Please design the cooking pot of a nesting camp set. Datum: centre of its underside, heights up. It holds at least 1.8 L, weighs under 240 g bare and stands on burner supports 130 mm across.

For packing it drops into a pan of 173 mm bore and 9.5 mm inside corner radius, past rivet heads 1 mm proud. A handle bracket of 85 mm inside radius is riveted on, watertight, with 4 mm rivets at height 65.5 (0°) and 70 (±25.5°). Handle wires reach up to 87. The lid's wall is 167 mm across in the mouth, and its round edge rests at radius 86.5. Packing allows a height of 105.

Worst load is 36 N, full; two wire knees then press on the wall with 53 N each at height 51, ±15.5°. Expect flame, salt, acid food and little washing water. We make 50,000 a year.

Mass and heat spreading point to aluminium: 3003-H14, 1 mm thick, about 206 g when finished. The blank is 316 mm, which leaves 5 mm of wall to trim. The bracket's radius sets the outside at 170 mm, which leaves 0.5 mm beside the pan's rivet heads, and the bore at 168 mm, which gives the lid 1 mm of play.

At 96 mm high the pot holds π × 84² × 95, or 2.1 L. The rim is rolled outward into a 5.5 mm bead. It stiffens the mouth, carries the lid's edge, and its underside at 90.5 mm clears the handle wires by 3.5 mm.

The 10 mm corner leaves a 150 mm flat. The draw ratio is about 1.9, so I take two draws, then trim the uneven edge, pierce the 4.2 mm holes and curl.

Hard anodising resists salt and acid; PTFE inside makes cleaning easy. It is a resin-bonded coat, cured at 260 °C so that the wall keeps most of its drawn hardness. Even so, full load may mark it under the knees.

The model, in FreeCAD:

```python
"""Pot."""

import FreeCAD as App
import Part
from FreeCAD import Vector
from math import cos, radians, sin

SHEET = 1
CURL = 295  # degrees that a rim is rolled through
BORE, HEIGHT, CORNER, BEAD = 168, 96, 10, 5.5  # 2.1 litres to the brim
PLATE = 1.2
BRACKET_Z = 65.5
RIVET, RIVET_RISE = 25.5, 4.5
RIVET_D = 4.2
WALL = BORE / 2 + SHEET


def polar(radius, angle, z=0):
    return Vector(radius * cos(radians(angle)), radius * sin(radians(angle)), z)


def shell(wall, height, corner, bead, sheet=SHEET):
    """A round shell of sheet from the line of its underside, with its rim rolled outward into a bead."""
    inner, outer = bead / 2 - sheet, bead / 2
    rim = height - bead / 2
    center = Vector(wall + inner, rim, 0)
    bend = Vector(wall - corner, corner, 0)
    middle, end = 180 - CURL / 2, 180 - CURL
    points = [
        Vector(0, 0, 0),
        Vector(wall - corner, 0, 0),
        Vector(wall, corner, 0),
        Vector(wall, rim, 0),
        center + polar(inner, end),
        center + polar(outer, end),
        Vector(wall - sheet, rim, 0),
        Vector(wall - sheet, corner, 0),
        Vector(wall - corner, sheet, 0),
        Vector(0, sheet, 0),
    ]
    curves = [
        Part.LineSegment(points[0], points[1]),
        Part.Arc(points[1], bend + polar(corner, -45), points[2]),
        Part.LineSegment(points[2], points[3]),
        Part.Arc(points[3], center + polar(inner, middle), points[4]),
        Part.LineSegment(points[4], points[5]),
        Part.Arc(points[5], center + polar(outer, middle), points[6]),
        Part.LineSegment(points[6], points[7]),
        Part.Arc(points[7], bend + polar(corner - sheet, -45), points[8]),
        Part.LineSegment(points[8], points[9]),
        Part.LineSegment(points[9], points[0]),
    ]
    profile = Part.Face(Part.Wire([curve.toShape() for curve in curves]))
    profile = profile.rotated(Vector(0, 0, 0), Vector(1, 0, 0), 90)
    return profile.revolve(Vector(0, 0, 0), Vector(0, 0, 1), 360)


def rivet_planes():
    """The three rivets of a vessel, on its outer wall, looking outward."""
    spots = [(-RIVET, RIVET_RISE), (0, 0), (RIVET, RIVET_RISE)]
    return [(polar(WALL, angle, BRACKET_Z + rise), polar(1, angle)) for angle, rise in spots]


piece = shell(WALL, HEIGHT, CORNER, BEAD)
for origin, normal in rivet_planes():
    piece = piece.cut(Part.makeCylinder(RIVET_D / 2, 4 * PLATE, origin - normal * (2 * PLATE), normal))

result = piece
Part.show(result)
```
